An upright string instrument on three castors needs the piece that joins its round resonator to the rear castor and carries the mast. One is needed a year. Positions are measured backwards from the resonator's axis, on the centre line.

- Resonator: flange top level with the castor plate's top; one M6 thread at 218 mm. A collar 400 mm across stands on the flange with a weld bead of up to 4 mm at its foot.
- Mast: 50.8 mm square steel tube, welded on top at 255 mm.
- Post: the same tube, welded on top at 395 mm.
- Swivel castor underneath, centred at 395 mm: plate 135 mm long (front to back) by 100 mm, M8 holes on 105 × 80 mm.
- Loads: the resonator pushes up with 200 N at its screw; the mast's foot pushes backwards with up to 1.6 kN; allow 350 N on the castor, whose wheels trail by 35 mm.
- Indoor stage use, knocks in transport, no paint.

All neighbours meet this piece on two parallel planes, so it is a flat plate: 304, 9.53 mm thick, laser-cut and tumbled. Stainless needs no paint and welds to the mast and post.

A 50 mm wide bar runs back from the resonator, just narrower than the 50.8 mm tubes. Its front end is an arc of 205 mm radius, 5 mm clear of the collar, so the weld bead doesn't lift it.

Over the castor the bar widens to a pad of 145 × 110 mm, 5 mm more than the castor's plate all round. The plate is backed right to its edge when the trailing wheels swing sideways and twist it. The four 9 mm holes lie outside the post, so bolts go in after welding.

The resonator's screw has a 7 mm hole. It sits only 11.6 mm from the mast's face, so its 200 N hardly bends the bar. The mast's push runs along it: 1600 / (50 × 9.53) = 3.4 MPa.

CAD program (CadQuery, mm):

```python
"""Rear bar."""

import cadquery as cq

T_HEAVY = 9.53
CLEAR = {3: 3.4, 4: 4.5, 5: 5.5, 6: 6.6, 8: 9, 12: 13}
REAR_Y = 395
CASTOR_PLATE = (135, 100, 5)
CASTOR_HOLES = (105, 80)
REAR_BOLTS = [(a * CASTOR_HOLES[0] / 2, b * CASTOR_HOLES[1] / 2) for a in (-1, 1) for b in (-1, 1)]
HUB_D = 400
BOLT_R = 218
BEAD_ROOM = 5
BAR_W = 50
PAD_RIM = 5  # the rear bar's pad stands so far out round its castor's plate
castor_bolts = [(REAR_Y + x, y) for x, y in REAR_BOLTS]

pad = (
    cq.Workplane("XY")
    .box(
        CASTOR_PLATE[0] + 2 * PAD_RIM,
        CASTOR_PLATE[1] + 2 * PAD_RIM,
        T_HEAVY,
        centered=(True, True, False),
    )
    .edges("|Z")
    .fillet(8)
    .translate((REAR_Y, 0, 0))
)

bar = (
    cq.Workplane("XY")
    .box(REAR_Y, BAR_W, T_HEAVY, centered=(False, True, False))
    .union(pad)
    .cut(cq.Workplane("XY").circle(HUB_D / 2 + BEAD_ROOM).extrude(T_HEAVY))
    .pushPoints([(BOLT_R, 0)])
    .circle(7 / 2)
    .cutBlind(T_HEAVY)
    .pushPoints(castor_bolts)
    .circle(CLEAR[8] / 2)
    .cutBlind(T_HEAVY)
)

result = bar
```
